- Takes the drive from the motor in a small servo and passes it to a pinion on the same axis.
- Motor pinion: 9 teeth, module 0.3, 20° pressure angle, profile shift +0.45, axis 8.7 mm away; 15 mN·m at stall.
- Coaxial pinion: 11 teeth, module 0.3, shift +0.45. At its lower end the teeth are turned down to 3.6 mm across, and it turns with this wheel.
- Datum: the wheel's underside. A bush face lies 0.05 mm below, another wheel passes 1.35 mm above, and the motor pinion reaches from 1.2 mm below to 1.3 mm above.
- Runs greased at up to 2,900 rpm, in both directions.
- 5,000 a year.

The centre distance fixes the teeth: 2 × 8.7 / 0.3 − 9 = 49. A shift of −0.45 matches the pinion, and the teeth are thinned by 0.04 mm for play.

Stall puts 15 / 1.35 = 11 N on a tooth. With a 1.0 mm face that is about 11 / (1.0 × 0.3) × 3.5 = 130 MPa at the root. Brass bears it, cuts easily and needs no hardening. The 1.0 mm face also leaves 0.35 mm to the wheel above.

The hole is broached to the coaxial pinion's own tooth form, so teeth carry the torque and the press only holds the pieces together. It is 3.58 mm across, 0.02 mm tight on the pinion's tips. A countersink in the top face centres the pinion as it enters.

The disc has no hub, so a hob can run straight across its rim.

The part in FreeCAD (millimetres):

```python
"""First wheel."""

import math
import FreeCAD as App
import Part
from FreeCAD import Vector

MESH_1 = (9, 49, 0.3, 0.45, 0.04)  # at the hob's finest module
MESH_2 = (11, 47, 0.3, 0.45, 0.04)
PRESSURE_ANGLE = 20


def pinion_of(mesh):
    return dict(teeth=mesh[0], module=mesh[2], shift=mesh[3], backlash=0.0)


def wheel_of(mesh):
    return dict(teeth=mesh[1], module=mesh[2], shift=-mesh[3], backlash=mesh[4])


def tip_r(gear):
    return gear["module"] * (gear["teeth"] / 2 + 1 + gear["shift"])


FIRST_WHEEL = wheel_of(MESH_1)
FIRST_PINION = pinion_of(MESH_2)
FIRST_FACE = 1.0
FIRST_STUB = (3.6, 3.05)
STUB_PRESS, STUB_FLANK_PLAY = 0.02, 0.02
EDGE = 0.1


def blank(radius, height, teeth):
    """A round blank from z = 0, turned so that its seam falls in a tooth gap."""
    return Part.makeCylinder(radius, height).rotated(Vector(0, 0, 0), Vector(0, 0, 1), 180 / teeth)


def tooth_gaps(height, teeth, module, shift, backlash):
    """The gaps that a hob cuts; one tooth points along +x."""
    alpha, pitch = math.radians(PRESSURE_ANGLE), module * teeth / 2
    base, root, outer = pitch * math.cos(alpha), pitch + module * (shift - 1.25), pitch + module * (shift + 1.05)
    thickness = module * (math.pi / 2 + 2 * shift * math.tan(alpha)) - backlash
    involute = lambda a: math.tan(a) - a

    def flank(r, side):
        half = math.pi / teeth - thickness / (2 * pitch) - involute(alpha) + involute(math.acos(min(base / r, 1)))
        return Vector(r * math.cos(half), side * r * math.sin(half), 0)

    radii = [root + (outer - root) * k / 6 for k in range(7)]
    right, left = Part.BSplineCurve(), Part.BSplineCurve()
    right.interpolate([flank(r, -1) for r in radii])
    left.interpolate([flank(r, 1) for r in reversed(radii)])
    outline = Part.Wire([
        right.toShape(),
        Part.Arc(flank(outer, -1), Vector(outer, 0, 0), flank(outer, 1)).toShape(),
        left.toShape(),
        Part.LineSegment(flank(root, 1), flank(root, -1)).toShape(),
    ])
    gap = Part.Face(outline).extrude(Vector(0, 0, height))
    return [gap.rotated(Vector(0, 0, 0), Vector(0, 0, 1), (180 + 360 * i) / teeth) for i in range(teeth)]


def stub_hole(height, pinion, stub):
    """The broached hole that takes a pinion's turned-down teeth: tight on their tips."""
    hole = blank((stub[0] - STUB_PRESS) / 2, height, pinion["teeth"])
    hole = hole.cut(tooth_gaps(height, **{**pinion, "backlash": -STUB_FLANK_PLAY}))
    return hole.fuse(Part.makeCylinder(stub[1] / 2, height)).removeSplitter()


def mouth_r(stub):
    return (stub[0] + EDGE) / 2


def stub_mouth(z, stub):
    """The countersink in a wheel's top face, which centres the pinion's stub."""
    lead = mouth_r(stub) - stub[1] / 2
    return Part.makeCone(stub[1] / 2, mouth_r(stub), lead, Vector(0, 0, z - lead))


gear = FIRST_WHEEL
face = FIRST_FACE
pinion = FIRST_PINION
stub = FIRST_STUB

wheel = blank(tip_r(gear), face, gear["teeth"])
wheel = wheel.cut(tooth_gaps(face, **gear))
wheel = wheel.cut(stub_mouth(face, stub))
wheel = wheel.cut(stub_hole(face, pinion, stub))

result = wheel
Part.show(result)
```
